Three vacuum lines pass through the front panel of a connector box. Outside are push-in elbows, inside are hose barbs, and something must join them. Positions are from the lowest port's axis, seen from the front.
- Ports at heights 0, 15 and 30. Elbow and barb share each axis; both have M5 threads 4 long and seal on a flat face.
- The block lies against the panel's back. The panel is 1.5 thick and has 10 mm holes at the ports.
- Two M3 × 8 screws come through the panel at x −8, heights 5.5 and 24.5.
- Room: x from −22 to 5.7, height from −9.5 to 40.
- The lines must stay separate, at 0.8 bar below ambient.
- 200 a year.

Elbow and barb are on one line, so each port can be a single M5 thread right through. There are no cross drillings and no plugs.

Two threads of 4 mm meet in each hole, and a 10 mm thickness keeps 2 mm between their ends. It also takes the 6.5 mm that the M3 screws reach past the panel. The block is 6061, milled to 16.5 × 43 in two set-ups. Both faces are flat, so each fitting's own seal closes on them.

To the right of the ports the block ends at 5, which leaves 2.5 mm of wall beside the thread and 0.7 to the limit. To the left it reaches −11.5, enough for the two screws. Vacuum puts almost no stress on it, so the threads alone set the size.

The part in build123d (millimetres):

```python
"""Vacuum block.

Seen from the front, x is to the right and y is up. The lowest port's axis is at x 2, y 15.5; the face at z = 10 lies against the panel.
"""

from build123d import *

PORT_X = 2
PORT_Z = (15.5, 30.5, 45.5)
MANIFOLD_X, MANIFOLD_Z, MANIFOLD_T, MANIFOLD_SCREWS = (-9.5, 7), (9, 52), 10, ((-6, 21), (-6, 40))


def span(x0, x1, y0, y1, r=0):
    with BuildSketch() as shape:
        with Locations(((x0 + x1) / 2, (y0 + y1) / 2)):
            RectangleRounded(x1 - x0, y1 - y0, r) if r else Rectangle(x1 - x0, y1 - y0)
    return shape.sketch


def manifold_outline():
    return span(*MANIFOLD_X, *MANIFOLD_Z, 1)


with BuildPart() as block:
    extrude(manifold_outline(), amount=MANIFOLD_T)
    with Locations(*[(PORT_X, z) for z in PORT_Z]):
        Hole(5 / 2)
    with Locations(*MANIFOLD_SCREWS):
        Hole(3 / 2)

result = block.part
```
